A transformer's three windings of aluminium foil are joined in a star, and this conductor brings 278 A from the innermost turn of one of them up to the common bar, with 6.2 kA for 2 s in a short. Measured forward from the coil's axis and down from the bar's underside, the foil's inner face is at 84 mm, from 26 to 358 mm down, and the duct before it, 10 mm deep, must still pass cooling air; the coil's insulated top is 14 mm down and the bar, also aluminium and 40 mm wide, lies from 148 to 188 mm forward. An earthed clamp begins 16 mm above the bar's underside, blocks on the coil leave 60 mm of width, both ends are to be permanent joints, the foil may reach 165 °C, and 900 are needed a year.

The lead shares a 10 mm duct with the cooling air, so I give it half: a flat bar 5 mm thick and 40 wide. Its 200 mm² carries 278 / 200 = 1.4 A/mm², and 31 A/mm² in a short.

It lies against the foil for 324 mm of its height and is welded there, so current gathers from almost the whole width. It starts 8 mm inside the foil's lower edge, which leaves a land for the weld. At the top it turns forward and laps 32 mm under the star bar, again with 8 mm left for welding. With both ends welded it needs no holes and no tin.

The bend sits just above the coil. Its inside radius of 8 mm begins 1 mm over the coil's top; one of 15 mm would begin 6 mm below it and cut into the edge insulation. A bend that tight in 5 mm bar wants soft metal, so I choose 1350, which also conducts best.

The part in FreeCAD (millimetres):

```python
"""Neutral lead. Welded across the foil's start; it rises out of the inner duct and laps under the neutral bar (z = 0)."""

import math

import FreeCAD as App
import Part
from FreeCAD import Vector

WALL_T = 2
FOOT_H = 94
FLOOR_Z = FOOT_H + WALL_T
LEG_W = 85
STACK = 138
WINDOW_H = 380
CORE_H = WINDOW_H + 2 * LEG_W
PAD_T = 10
RAIL_H = 60
RAIL_Z = FLOOR_Z + PAD_T
RAIL_TOP = RAIL_Z + RAIL_H
POST_H = 110
FRAME_Z0 = RAIL_TOP + POST_H
CLAMP_H = 80
CLAMP_PROUD = 13
LOWER_CLAMP_Z = FRAME_Z0 + CLAMP_H / 2
CORE_Z0 = FRAME_Z0 + CLAMP_PROUD
CORE_ZM = CORE_Z0 + CORE_H / 2
UPPER_CLAMP_Z = 2 * CORE_ZM - LOWER_CLAMP_Z
SEAT_Z1 = UPPER_CLAMP_Z - CLAMP_H / 2
WINDING_H, COLLAR_H = 332, 12
COIL_H = WINDING_H + 2 * COLLAR_H
COIL_Z0 = CORE_ZM - COIL_H / 2
DUCT = 10
TUBE_T = 2
WEDGE_T = 3
TUBE_PLAY = 2
TUBE_IN = (LEG_W / 2 + TUBE_PLAY, STACK / 2 + WEDGE_T)
TUBE_OUT = (TUBE_IN[0] + TUBE_T, TUBE_IN[1] + TUBE_T)
SECONDARY_IN = (TUBE_OUT[0], TUBE_OUT[1] + DUCT)
BAR_W = 40
BAR_T = 6
NEUTRAL_LEAD_T, NEUTRAL_LEAD_BEND = 5, 8
WELD_LAND = 8  # from a bar's end to the edge of what it is welded to
SUPPORT_T = 10
NEUTRAL_Y, NEUTRAL_Z = -168, SEAT_Z1 - SUPPORT_T - BAR_T  # the star bar's middle and underside


def point(y, z):
    """Point on the lead's side face."""
    return Vector(-BAR_W / 2, y, z)


inside = NEUTRAL_LEAD_T - SECONDARY_IN[1]
bottom = COIL_Z0 + COLLAR_H + WELD_LAND - NEUTRAL_Z
end = NEUTRAL_Y - BAR_W / 2 + WELD_LAND

# the bend's axis and radii
outer_r = NEUTRAL_LEAD_BEND + NEUTRAL_LEAD_T
bend_y, bend_z = inside - outer_r, -outer_r
outer_mid = outer_r * math.sqrt(0.5)
inner_mid = NEUTRAL_LEAD_BEND * math.sqrt(0.5)

outer_bend = Part.Arc(
    point(inside, bend_z),
    point(bend_y + outer_mid, bend_z + outer_mid),
    point(bend_y, 0),
)
inner_bend = Part.Arc(
    point(bend_y, -NEUTRAL_LEAD_T),
    point(bend_y + inner_mid, bend_z + inner_mid),
    point(inside - NEUTRAL_LEAD_T, bend_z),
)
section = Part.Wire([
    Part.makeLine(point(inside, bottom), point(inside, bend_z)),
    outer_bend.toShape(),
    Part.makeLine(point(bend_y, 0), point(end, 0)),
    Part.makeLine(point(end, 0), point(end, -NEUTRAL_LEAD_T)),
    Part.makeLine(point(end, -NEUTRAL_LEAD_T), point(bend_y, -NEUTRAL_LEAD_T)),
    inner_bend.toShape(),
    Part.makeLine(point(inside - NEUTRAL_LEAD_T, bend_z), point(inside - NEUTRAL_LEAD_T, bottom)),
    Part.makeLine(point(inside - NEUTRAL_LEAD_T, bottom), point(inside, bottom)),
])
lead = Part.Face(section).extrude(Vector(BAR_W, 0, 0))

result = lead
Part.show(result)
```
